- A motor cable about 6 mm thick bends into a tube at the centre of a belt pulley in a robot's wrist. This part keeps it off the pulley.
- Datum: the pulley's outer face; outward is positive.
- Pulley: 49 mm across its rims, up to 4,750 rpm. Its middle has a recess 33 mm across and 5 mm deep, with screw heads on a 25.5 mm circle that end 2 mm below the face.
- Tube: does not spin. External M16 × 1 thread, then a 14.7 mm nose ending at +7 mm; bore 13 mm.
- A housing wall lies at +23 mm, and the cable must pass in front of it.
- Plugs up to 12.1 mm across their corners go through first.
- The tube turns ±135° against the cable. 300 a year.

The cable must find a still surface wherever it might touch the pulley. A disc on the tube's end does that: at 52 mm across it reaches 1.5 mm past the pulley's rims, and its back runs 3 mm clear of them.

A 26 mm hub behind the disc carries the thread. It dips 1 mm into the pulley's recess and stays 1 mm off the screw heads, which gives 6 mm of thread without pushing the disc outward. An inner shoulder stops on the tube's nose, so the gaps do not depend on how hard the fitter turns it. It is fitted with thread lock, as the cable's rubbing could otherwise unscrew it.

The front ends at +10 mm and leaves 13 mm for the cable. The 12.6 mm throat passes the plugs, and its mouth is rounded by 2.5 mm because the cable rubs there at every bend of the wrist. The outer rim has a 2 mm radius.

All of it is round, so it is turned from 6061 aluminium, then tumbled and anodised.

CAD program (OpenSCAD, mm):

```openscad
// Wire guard. z = 0 is the hub's inner end, 1 mm inside the pulley's outer face (the brief's datum); +z points outward.

$fn = 192;

WRIST_SLEEVE_BORE = 13;
WRIST_SLEEVE_L = 70;
GUARD_Y = -111;
GUARD_D = 52;
GUARD_T = 11;
GUARD_THREAD = 16;
GUARD_PITCH = 1;
GUARD_THREAD_L = 6;
CHEEK_IN = -51;
eps = 0.01;

function arc(centre, radius, start, end, steps = 24) = [
    for (i = [0:steps])
        let (angle = start + (end - start) * i / steps)
            centre + radius * [cos(angle), sin(angle)]
];

GUARD_SEAT_L = GUARD_Y - CHEEK_IN - 2 + WRIST_SLEEVE_L;
GUARD_CORE_R = (GUARD_THREAD - GUARD_PITCH) / 2;
GUARD_THROAT_R = WRIST_SLEEVE_BORE / 2 - 0.2;
RIM_FILLET = 2;
THROAT_FILLET = 2.5;

// (radius, level), counter-clockwise
WIRE_GUARD = concat(
    [[GUARD_CORE_R, 0.8], [GUARD_CORE_R + 0.8, 0], [13, 0], [13, 4], [GUARD_D / 2, 4]],
    arc([GUARD_D / 2 - RIM_FILLET, GUARD_T - RIM_FILLET], RIM_FILLET, 0, 90),
    arc([GUARD_THROAT_R + THROAT_FILLET, GUARD_T - THROAT_FILLET], THROAT_FILLET, 90, 180),
    [[GUARD_THROAT_R, GUARD_SEAT_L], [GUARD_CORE_R, GUARD_SEAT_L]]
);

module guard() {
    difference() {
        rotate_extrude() polygon(WIRE_GUARD);
        translate([0, 0, -eps]) cylinder(d = GUARD_THREAD, h = GUARD_THREAD_L + eps);
    }
}

guard();
```
